The head of a toy robot weighs about 50 g, sits on an upright spindle and is turned by hand. This piece joins the head's frame to the spindle.

From the spindle's axis:
- The spindle is a cross axle, 4.8 mm across with 1.8 mm webs, and enters from below. It ends 8.0 mm above the spacer that lies under this piece.
- Two stays of the head end 8.0 mm to the left and right. A level 4.8 mm pin, running front to back, comes from each, 4.1 mm above the spacer. Its 5.8 mm collar sinks 0.8 mm.
- The stays lie directly behind, in the next 8 mm cell.

The spindle's friction in the body below is about 20 N mm, and the head must turn it without slipping on it. The whole head lifts off by hand, with 25 N at most. 100,000 a year.

Three holes in a row do the job: a cross hole upright in the middle and a pin hole at each side, 16 mm apart. With two pins the head can't swivel on its own mount.

The cross hole passes 20 N mm by its shape, not by friction, so the head and spindle always turn together. Its 4.78 mm size grips the axle only over a 2 mm land. That holds the head down, yet lets a child pull it off.

The block is 7.4 mm high, so the spindle fills the whole hole and stands 0.2 mm proud. It is 7.8 mm deep and 23.4 mm long, with ends rounded about the pin holes.

I mould it in ABS. The pin holes form between the mould halves, and the cross hole needs a slide from each side, which meet in the land.

CAD program (build123d, mm):

```python
"""Neck block. The origin is the middle of one pin hole, and the row runs along x.
The spindle's axis is at x = 8 and runs along y, which is upright on the robot; the pins run along z, front to back."""

import math
from functools import cache
from build123d import *

GRID = 8.0
BEAM_W = 7.4
BEAM_T = 7.8
HOLE_D, SEAT_D, SEAT_H = 4.9, 5.9, 0.8  # pin hole and its counterbore; the standard's is 6.2 and leaves a thinner wall
LAND, FLARE = 5.4, 0.04  # the straight middle of a hole, which grips, and how much its ends widen for draft
CROSS_D, CROSS_WEB, CROSS_LAND = 4.78, 1.83, 2.0  # cross hole; only its land is straight, the rest is drafted and lets the axle slide
END_PLAY = 0.1  # what a piece falls short of its grid cell
DRAFT = 0.7
POCKET_W, POCKET_H, POCKET_RING = 5.2, 3.2, 7.1  # coring between the holes of a beam


def polar(radius, degrees):
    return radius * math.cos(math.radians(degrees)), radius * math.sin(math.radians(degrees))


def turned(profile, axis=Axis.Z):
    """A body of revolution from (radius, place along the axis) corners."""
    with BuildPart() as body:
        with BuildSketch(Plane.XZ):
            Polygon(*(p if axis == Axis.Z else p[::-1] for p in profile), align=None)
        revolve(axis=axis)
    return body.part


def cross(across, web, stretch=0):
    with BuildSketch() as outline:
        Rectangle(across + 1 + stretch, web)
        Rectangle(web + stretch, across + 1)
        if stretch:
            SlotCenterToCenter(stretch, across, mode=Mode.INTERSECT)
        else:
            Circle(across / 2, mode=Mode.INTERSECT)
    return outline.sketch


@cache
def cross_hole(below=GRID / 2 + END_PLAY, above=GRID / 2 + END_PLAY, land=CROSS_LAND):
    """Along z, so far below and above the middle of its land."""
    with BuildPart() as hole:
        for z in sorted({-below, -min(below, land / 2), land / 2, above}):
            wider = 2 * max(abs(z) - land / 2, 0) * math.tan(math.radians(DRAFT))
            with BuildSketch(Plane.XY.offset(z)):
                add(cross(CROSS_D + wider, CROSS_WEB + wider))
        loft(ruled=True)
    return hole.part


@cache
def pin_hole(both_ends=True):
    """Along z through one grid cell, counterbored at +z and, if both_ends, at -z."""
    r, seat, end = HOLE_D / 2, BEAM_T / 2 - SEAT_H, GRID / 2 + END_PLAY
    half = [(r, LAND / 2), (r + FLARE / 2, seat), (SEAT_D / 2, seat), (SEAT_D / 2 + FLARE, end), (0, end)]
    return turned(([(x, -z) for x, z in half[::-1]] if both_ends else [(0, -end), (r, -end)]) + half)


def coring(spots):
    """The waisted pockets between neighbouring holes."""
    with BuildSketch() as pockets:
        for k, a in enumerate(spots):
            for b in spots[:k]:
                if abs(math.dist(a, b) - GRID) < 0.01:
                    with Locations(((a[0] + b[0]) / 2, (a[1] + b[1]) / 2)):
                        Rectangle(GRID - POCKET_W / 2, POCKET_W, rotation=math.degrees(math.atan2(b[1] - a[1], b[0] - a[0])))
        with Locations(*spots):
            Circle(POCKET_RING / 2, mode=Mode.SUBTRACT)
    return pockets.sketch


def row(kinds, start=(0, 0), angle=0):
    """Holes on the grid, one a letter: o takes a pin, + a cross axle."""
    return [((round(start[0] + polar(k * GRID, angle)[0], 6), round(start[1] + polar(k * GRID, angle)[1], 6)), kind) for k, kind in enumerate(kinds)]


kinds = "o+o"

spots = {kind: [spot for spot, its in row(kinds) if its == kind] for kind in "o+"}
with BuildPart() as part:
    for plane, other, width, how in ((Plane.XY, "+", BEAM_W, {"taper": DRAFT}), (Plane.XZ, "o", BEAM_T, {"mode": Mode.INTERSECT})):
        first, last = -GRID * (kinds[0] == other), GRID * (len(kinds) - (kinds[-1] != other))
        with BuildSketch(plane):
            SlotCenterPoint(((first + last) / 2, 0), (last, 0), width)
        extrude(amount=GRID / 2 + END_PLAY, both=True, **how)
    if "oo" in kinds:
        for side in (1, -1):
            extrude(Pos(0, 0, side * BEAM_T / 2) * coring(spots["o"]), -side * POCKET_H, taper=DRAFT, mode=Mode.SUBTRACT)
    with Locations(*spots["o"]):
        add(pin_hole(), mode=Mode.SUBTRACT)
    with Locations(*spots["+"]):
        add(cross_hole(), rotation=(90, 0, 0), mode=Mode.SUBTRACT)

result = part.part
```
